This is the top plate of a three-jaw chuck on a welding table. Datum: the chuck's axis and the hub's top face.

The hub's top is 260 mm across, with a 169.85 mm pilot rising 5 mm and six M12 screws on 222 mm, the first 30° from a jaw, that come from above. Round it turns a 490 mm scroll, 0.3 mm below the datum face.

Three jaws slide radially, 120° apart. Each is 49.9 mm wide and 24.9 mm high and reaches from 158 to 400 mm radius, with its underside 21 mm up. A 36 mm wide keel below it spans 158 to 204 mm radius; travel from there is 8 mm in and 40 mm out. Two bars of 190 × 34 × 9.5 mm hold each jaw down, centred 255 mm out and 34 mm aside, with three M8 screws 70 mm apart, 38 mm aside.

Covers under the jaws take M8 at 275 and 335 mm. Jaws push 8.6 kN, 112 mm above their underside, and carry 500 kg near 382 mm radius. The table tilts up to 50° each way, and the load's centre lies 138 mm above the grip. The plate is lifted by crane. 120 a year.

The jaws need long, accurate ways in a stiff plate. I plasma-cut a 720 mm round from 50 mm C45 and mill the rest.

Each way is 50 mm wide and 27 mm deep. The seats for the hold-down bars lie 25 mm above its floor, which leaves 0.1 mm over the jaw. Way and seats are milled in one set-up, because that small play depends on both. The keel slot runs from 150 to 244 mm, so its ends stop the jaw at both limits.

At 150 mm radius, weight and grip, even if they add up, bend each third with 0.38 + 8.6 × 0.137 = 1.56 kN m, where 0.137 m is the height from the scroll's groove to the grip. On 264 × 48 mm of section this is about 15 MPa with the table level.

At 50° of tilt 1.05 kN of weight stay on each jaw, and 3.76 kN pull sideways. These also tip the load, which puts up to 3.76 × 0.138 / 0.573 = 0.91 kN more on one jaw, 0.573 m from the line through the other two. If one third took all of this, it would bear (1.05 + 0.91) × 0.232 + (8.6 + 3.76) × 0.137 = 2.15 kN m, or about 21 MPa. C45 yields at some 300 MPa.

The underside is recessed 2 mm over 496 mm to make a true face over hub and scroll. It is milled last, after the ways have released the plate's stresses. Three M10 threads on 660 mm take eye bolts.

CAD program (FreeCAD, mm):

```python
"""Chuck body, the way up that it is used. The datum, the hub's top face, lies at z = 972."""

import math
import FreeCAD as App
import Part
from FreeCAD import Vector

PITCH = {3: 0.5, 4: 0.7, 5: 0.8, 6: 1, 8: 1.25, 10: 1.5, 12: 1.75, 16: 2}
TAP_DRILL = {3: 2.5, 4: 3.3, 5: 4.2, 6: 5, 8: 6.8, 10: 8.5, 12: 10.2, 16: 14}
CLEAR = {3: 3.4, 4: 4.5, 5: 5.5, 6: 6.6, 8: 9, 10: 11, 12: 13.5, 16: 17.5}
SINK = {3: 6.5, 4: 8, 5: 10, 6: 11, 8: 15, 10: 18, 12: 20, 16: 26}
LEAD_IN = 0.5  # chamfer on turned edges and seats
SKIM = 2  # a seat on raw plate is milled so deep
HERE, FLIP = App.Placement(), App.Placement(Vector(), App.Rotation(Vector(1, 0, 0), 180))
CENTRE = [(0, 0)]


def pos(x, y, z=0):
    return App.Placement(Vector(x, y, z), App.Rotation())


def spin(angle):
    return App.Placement(Vector(), App.Rotation(Vector(0, 0, 1), angle))


def ring(count, d, start=0):
    return polar(d, [start + 360 * k / count for k in range(count)])


def polar(d, angles):
    return [(d / 2 * math.cos(math.radians(a)), d / 2 * math.sin(math.radians(a))) for a in angles]


def grid(xs, ys):
    return [(x, y) for x in xs for y in ys]


def both(v, about=0):
    return about - v, about + v


def top(spots, z, frame=HERE):
    """Places on a face that looks up the frame's z."""
    return [frame * pos(x, y, z) for x, y in spots]


def under(spots, z, frame=HERE):
    """Places on a face that looks down the frame's z."""
    return [frame * pos(x, y, z) * FLIP for x, y in spots]


def drill(part, places, d, depth):
    tool = Part.makeCylinder(d / 2, depth, Vector(0, 0, -depth))
    return part.cut([tool.transformed(place.toMatrix()) for place in places])


def tap(part, places, m, depth, blind=True):
    """A thread; a blind one is drilled three pitches deeper."""
    part = drill(part, places, m, depth)
    if blind:
        part = drill(part, places, TAP_DRILL[m], depth + 3 * PITCH[m])
    return part


def counterbore(part, places, m, sunk, depth):
    part = drill(part, places, SINK[m], sunk)
    return drill(part, places, CLEAR[m], depth)


def seat(part, place, d, depth):
    """A pilot bore with its lead-in."""
    part = drill(part, [place], d, depth)
    cone = Part.makeCone(d / 2 - 1, d / 2 + LEAD_IN, 1 + LEAD_IN, Vector(0, 0, -1 - LEAD_IN))
    return part.cut(cone.transformed(place.toMatrix()))


def slab(x, y, z, r, at=HERE):
    """A box between the given pairs, with upright corners of radius r."""
    box = Part.makeBox(x[1] - x[0], y[1] - y[0], z[1] - z[0], Vector(x[0], y[0], z[0]))
    upright = [e for e in box.Edges if abs(e.Vertexes[0].Z - e.Vertexes[1].Z) > 0.1]
    return box.makeFillet(r, upright).transformed(at.toMatrix())


CHUCK_D, CHUCK_Z, CHUCK_PILOT, CHUCK_BOLTS, EYES = 720, (970, 1020), 170, ring(6, 222, 30), ring(3, 660, 60)
SCROLL_D = 490  # the lathe swings 500
CHUCK_SEAT = CHUCK_Z[0] + SKIM  # the body's milled face over hub and scroll
KEEL_X = (158, 204)
KEEL_W = 36
KEEL_R = 9
JAW_IN, JAW_OUT = 8, 40  # the jaws' travel from where KEEL_X has them
JAW_W, JAW_Z, JAW_X = 50, 993, (KEEL_X[0], 400)
GIB = (190, 34)
GIB_Y = 34
GIB_SCREWS = (-70, 0, 70)
GIB_X, GIB_Z, WAY_R = 255, CHUCK_Z[1] - SKIM, 11  # the gibs are ground, and their seats are milled with the way
JAW_COVER_SCREWS = grid((275, 335), [0])
JAWS = [spin(a) for a in (0, 120, 240)]
GIBS = [jaw * pos(GIB_X, 0, GIB_Z) * spin(turn) * pos(0, GIB_Y) for jaw in JAWS for turn in (0, 180)]
GIB_HOLES = grid(GIB_SCREWS, [4])
JAW_WAY = ((JAW_X[0] - JAW_IN - 12, CHUCK_D / 2 + 20), both(JAW_W / 2))
GIB_SEAT = (JAW_WAY[0], both(GIB_Y + GIB[1] / 2 + 1))
KEEL_WAY = ((KEEL_X[0] - JAW_IN, KEEL_X[1] + JAW_OUT), both(KEEL_W / 2 + 0.5))  # its ends stop the jaw

t = CHUCK_Z[1] - CHUCK_Z[0]
chuck = Part.makeCylinder(CHUCK_D / 2, t, Vector(0, 0, CHUCK_Z[0]))
chuck = drill(chuck, under(CENTRE, CHUCK_Z[0]), SCROLL_D + 6, SKIM)
chuck = seat(chuck, pos(0, 0, CHUCK_SEAT) * FLIP, CHUCK_PILOT, t - SKIM)
for jaw in JAWS:
    chuck = chuck.cut(slab(*GIB_SEAT, (GIB_Z, CHUCK_Z[1]), WAY_R, jaw))
    chuck = chuck.cut(slab(*JAW_WAY, (JAW_Z, CHUCK_Z[1]), WAY_R, jaw))
    chuck = chuck.cut(slab(*KEEL_WAY, CHUCK_Z, KEEL_R, jaw))
    chuck = tap(chuck, under(JAW_COVER_SCREWS, CHUCK_Z[0], jaw), 8, JAW_Z - CHUCK_Z[0], blind=False)
chuck = counterbore(chuck, top(CHUCK_BOLTS, CHUCK_Z[1]), 12, 18, t - SKIM)
chuck = tap(chuck, [at for gib in GIBS for at in top(GIB_HOLES, 0, gib)], 8, 18)
chuck = drill(chuck, top(EYES, CHUCK_Z[1]), TAP_DRILL[10], t)
chuck = tap(chuck, top(EYES, CHUCK_Z[1]), 10, 20)

result = chuck.removeSplitter()
Part.show(result)
```
